Under the robot's lid, water gets spilt when tanks are filled. This piece closes the body's top, catches the spill and stiffens the frame.

Datum: centre of the rim plane, which falls forward at 17.8 degrees; u across, v rearward, depth square to it. The body's outline is an oval, 500 × 545 mm. Two tank tops lie 66 mm deep, with mouths 230 × 90 mm at v = -72 and 116; soft seals on them need 8 mm of height. A hose elbow with a 12 mm spigot leads the spill away; the front seat leaves room for it at (0, -218). Steel seats, 58 mm deep, have M5 threads at (±45, -210) and (±103, 187). The lid's foot is an oval of 456 × 502 mm, with a light ring round it, 7 mm high with its strip and 475 × 521 mm outside. Hinge parts rise within 80 mm of the middle, behind v = 205.

A push on the handle can send 325 N from the rear threads to the front ones. Visible, painted. 2,000 a year.

The piece is a tub under a flange. The flange is 4 mm thick, follows the body's outline and hides the shells' upper edges. An oval step 8 mm down takes the light ring. Inside it the well goes down to 55 mm, and with a 3 mm floor its underside meets the seats at 58 and leaves the seals their 8 mm.

Openings of 255 × 115 mm surround the tank mouths. As the rim falls forward, water collects in front, so a 12 mm drain hole sits at v = -218. The rear is cut away over ±87 mm for the hinge.

The 325 N goes through two screws at each end. On 3 mm of plastic an M5 screw presses with about 11 MPa, which ABS bears.

Injection moulding gives tub and flange in one, and the paint matches the body. The well's sides lean more than 5 degrees, and inside corners have 1.5 mm radii. The side edges of the hinge cut-out are 58 mm high, and without draft they would drag in the mould. So they lean 1 degree, from ±87 mm at the rim to ±88 mm at the floor's underside.

The model, in CadQuery:

```python
"""Rim tray."""

import math
import cadquery as cq

COVER_WALL = 3
COVER_R = COVER_WALL / 2
SEAM = -95  # the body is widest here, and its front and rear meet in a crease
HEM = 191  # height of the body shells' lower edge above the floor
BREAST = [(HEM, -445, 312, 2, 0.07), (590, -399, 297, 2, 0.07), (933, -328, 250, 2, 0.07)]
BACK = [(HEM, 243, 312, 2.1, 0.03), (590, 221, 297, 2.1, 0.03), (933, 184, 250, 2.26, 0.025)]
TURNS = (0, 4, 9, 16, 26, 38, 51, 64, 77, 90, 103, 116, 129, 142, 154, 164, 171, 176, 180)
RIM_TILT = 17.8
RIM = cq.Plane(origin=(0, -87, 936)).rotated((RIM_TILT, 0, 0))
RIM_T = 4
RIM_MOUTH, WELL, WELL_DEPTH = (238, 261), (214, 232), 55
RING_SEAT = 8
TRAY_SCREWS, TRAY_NOTCH = [(side * u, v) for u, v in ((45, -210), (103, 187)) for side in (1, -1)], 200
TRAY_DRAIN, TRAY_DRAIN_D = (0, -218), 12  # at the well's lowest point
HINGE_HALF = 78
MOUTH, MOUTH_AT, NECK_SEAL = (230, 90), (-72, 116), (25, 39, 11)  # the seal's inside and outside over the mouth, and its free height


def at_z(z):
    return cq.Workplane("XY", origin=(0, 0, z))


def oval_taper(z0, axes0, grow0, z1, axes1, grow1):
    """A drafted oval body, straight from one height to the other."""
    return (
        at_z(z0)
        .ellipse(axes0[0] + grow0, axes0[1] + grow0)
        .workplane(offset=z1 - z0)
        .ellipse(axes1[0] + grow1, axes1[1] + grow1)
        .loft(ruled=True)
    )


def flanged(body, flange, r, z):
    """A body and its flange as one, with a radius at the root on the flange's face at this height."""
    whole = body.union(flange)
    land = whole.faces("|Z").filter(lambda f: abs(f.Center().z - z) < 0.001).val()
    return whole.newObject([e for wire in land.innerWires() for e in wire.Edges()]).fillet(r)


def plan_at(plan, z):
    weights = [math.prod((z - other[0]) / (row[0] - other[0]) for other in plan if other is not row) for row in plan]
    return [sum(w * row[k] for w, row in zip(weights, plan)) for k in range(1, 5)]


def spot(plan, turn, level):
    """The point of a plan so many degrees round from the left crease, at the height level(y)."""
    c, s, y = math.cos(math.radians(turn)), abs(math.sin(math.radians(turn))), SEAM
    for _ in range(12):
        z = level(y)
        end, half, n, lean = plan_at(plan, z)
        r = (abs(c) ** n + s ** n) ** (-1 / n)
        x, y = half * r * c * (1 - lean * r * s), SEAM + (end - SEAM) * r * s
    return cq.Vector(x, y, z)


def ring(front, rear, level):
    """Points once round the body: along the back from the left crease, and home along the breast."""
    return [spot(rear, t, level) for t in TURNS] + [spot(front, t, level) for t in TURNS[-2:0:-1]]


def ring_wire(points):
    n = len(TURNS)
    return cq.Wire.assembleEdges(
        [cq.Edge.makeSpline(half, parameters=[t / 180 for t in TURNS]) for half in (points[:n], points[n - 1:] + points[:1])]
    )


def rim_wire(height, inset=0):
    tilt = math.radians(RIM_TILT)
    level = lambda y: RIM.origin.z + (y - RIM.origin.y) * math.tan(tilt) - RIM_T / math.cos(tilt)
    points = []
    for p in ring(BREAST, BACK, level):
        q = RIM.toLocalCoords(p)
        scale = 1 - inset / math.hypot(q.x, q.y)
        points.append(cq.Vector(q.x * scale, q.y * scale, height))
    return ring_wire(points)


def rim_well(wall=0):
    seat, floor = -RING_SEAT - wall, -WELL_DEPTH - wall
    upper = oval_taper(2, RIM_MOUTH, 0.3 + wall, seat, RIM_MOUTH, wall).faces("<Z").edges().fillet(COVER_R + wall / 2)
    lower = oval_taper(-5, WELL, wall, floor, WELL, wall - 5).faces("<Z").edges().fillet(COVER_R + wall)
    return flanged(lower, upper, COVER_R, seat)


def rim_tray_form():
    """Seen from below: the tub under the rim."""
    flange = cq.Workplane(obj=cq.Solid.makeLoft([rim_wire(-RIM_T), rim_wire(-RIM_T / 2, 0.3), rim_wire(0, 2.2)], True))
    tub = rim_well(COVER_WALL).intersect(at_z(-100).box(600, 600, 99, centered=(True, True, False)))
    return flanged(tub, flange, COVER_R, -RIM_T)


def hinge_notch():
    half = lambda z: HINGE_HALF + 9 - z * math.tan(math.radians(1))  # the hinge cut-out widens downward, as draft for its high side edges
    return (
        cq.Workplane("XY", origin=(0, (TRAY_NOTCH + 300) / 2, -80))
        .rect(2 * half(-80), 300 - TRAY_NOTCH)
        .workplane(offset=90)
        .rect(2 * half(10), 300 - TRAY_NOTCH)
        .loft(ruled=True)
    )


mouths = (
    at_z(-70)
    .pushPoints([(0, v) for v in MOUTH_AT])
    .slot2D(MOUTH[0] + NECK_SEAL[0], MOUTH[1] + NECK_SEAL[0])
    .extrude(20)
)
drain = at_z(-WELL_DEPTH - 5).center(*TRAY_DRAIN).circle((TRAY_DRAIN_D + 0.1) / 2).extrude(10)
screws = at_z(-WELL_DEPTH - 5).pushPoints(TRAY_SCREWS).circle(5.5 / 2).extrude(10)

result = (
    rim_tray_form()
    .cut(rim_well())
    .cut(hinge_notch())
    .cut(mouths)
    .cut(drain)
    .cut(screws)
)
```
